A drone's autopilot board, 40.5 × 66.5 × 1.6 mm, needs the lower half of its case. The board has four holes at (±16.8, ±29.8) from its centre and parts up to 2.5 mm high underneath. The upper half is a lid with a 45 × 71 mm rim and 5 mm corners, which meets this half level with the board's upper face. Four 2.2 mm tapping screws come down through lid and board and reach 6.2 mm below that face. Underneath, a 28 × 46 mm foam pad sticks the case to a damped shelf. The whole autopilot should stay near 40 g. Yearly need: 2,000.

Light, insulating and with posts to take screws: that is a small ABS moulding. The tray is 6.2 mm deep, so the screws end flush with its underside. The floor is flat where the pad sticks.

Walls and floor are 1.5 mm. The opening is 42 × 68 mm and leaves the board 0.75 mm all round. Four posts hold it 4.6 mm up, with its top level with the rim and 3.1 mm of room for the parts below. Each post is 4.8 mm across at its end with a 1.7 mm hole, so the 2.2 mm screw cuts its own thread in 1.5 mm of wall.

The mould parts at the rim. Walls lean 1° and posts 0.6° to release. The floor's edge has a 0.75 mm radius inside and 2.25 mm outside, which keeps the wall even round the bend.

CAD program (FreeCAD, mm):

```python
"""Autopilot tray."""

import math
import FreeCAD as App
import Part
from FreeCAD import Vector

SIDES = (1, -1)
PILOT_CASE = (45, 71)
CASE_WALL = 1.5
CASE_BLEND_R = CASE_WALL / 2  # inside corners; the outside has one wall more
PILOT_SCREWS = [(sx * 16.8, sy * 29.8) for sx in SIDES for sy in SIDES]
PILOT_BOARD_Z = 4.6
TRAY_H = 6.2


def rounded_rectangle(width, length, r, z):
    """A centred rectangular wire with round corners, level at z."""
    x, y = width / 2, length / 2
    cx, cy = x - r, y - r
    up = Vector(0, 0, 1)
    return Part.Wire([
        Part.makeLine(Vector(x, -cy, z), Vector(x, cy, z)),
        Part.makeCircle(r, Vector(cx, cy, z), up, 0, 90),
        Part.makeLine(Vector(cx, y, z), Vector(-cx, y, z)),
        Part.makeCircle(r, Vector(-cx, cy, z), up, 90, 180),
        Part.makeLine(Vector(-x, cy, z), Vector(-x, -cy, z)),
        Part.makeCircle(r, Vector(-cx, -cy, z), up, 180, 270),
        Part.makeLine(Vector(-cx, -y, z), Vector(cx, -y, z)),
        Part.makeCircle(r, Vector(cx, -cy, z), up, 270, 360),
    ])


def tapered_block(width, length, r, z0, z1, taper=1):
    """A rounded block of full size at z1 that narrows down to z0."""
    inset = (z1 - z0) * math.tan(math.radians(taper))
    bottom = rounded_rectangle(width - 2 * inset, length - 2 * inset, r - inset, z0)
    top = rounded_rectangle(width, length, r, z1)
    return Part.makeLoft([bottom, top], True, True)


def edges_at(body, z):
    """The edges that lie level at that height."""
    return [e for e in body.Edges
            if abs(e.BoundBox.ZMin - z) < 0.01 and abs(e.BoundBox.ZMax - z) < 0.01]


def boss(d, z0, z1, draft=0.6):
    """A drafted post from its free end at z0 to its root at z1."""
    height = abs(z1 - z0)
    root_r = d / 2 + height * math.tan(math.radians(draft))
    return Part.makeCone(d / 2, root_r, height, Vector(0, 0, z0), Vector(0, 0, z1 - z0))


tray = tapered_block(*PILOT_CASE, 5, 0, TRAY_H)
tray = tray.makeFillet(CASE_BLEND_R + CASE_WALL, edges_at(tray, 0))

inside = [side - 2 * CASE_WALL for side in PILOT_CASE]
tray = tray.cut(tapered_block(*inside, 5 - CASE_WALL, CASE_WALL, TRAY_H))

post = boss(4.8, PILOT_BOARD_Z, 1)
tray = tray.fuse([post.translated(Vector(x, y, 0)) for x, y in PILOT_SCREWS]).removeSplitter()
tray = tray.makeFillet(CASE_BLEND_R, edges_at(tray, CASE_WALL))

tray = tray.cut([Part.makeCylinder(0.85, PILOT_BOARD_Z, Vector(x, y, 0)) for x, y in PILOT_SCREWS])

result = tray
Part.show(result)
```
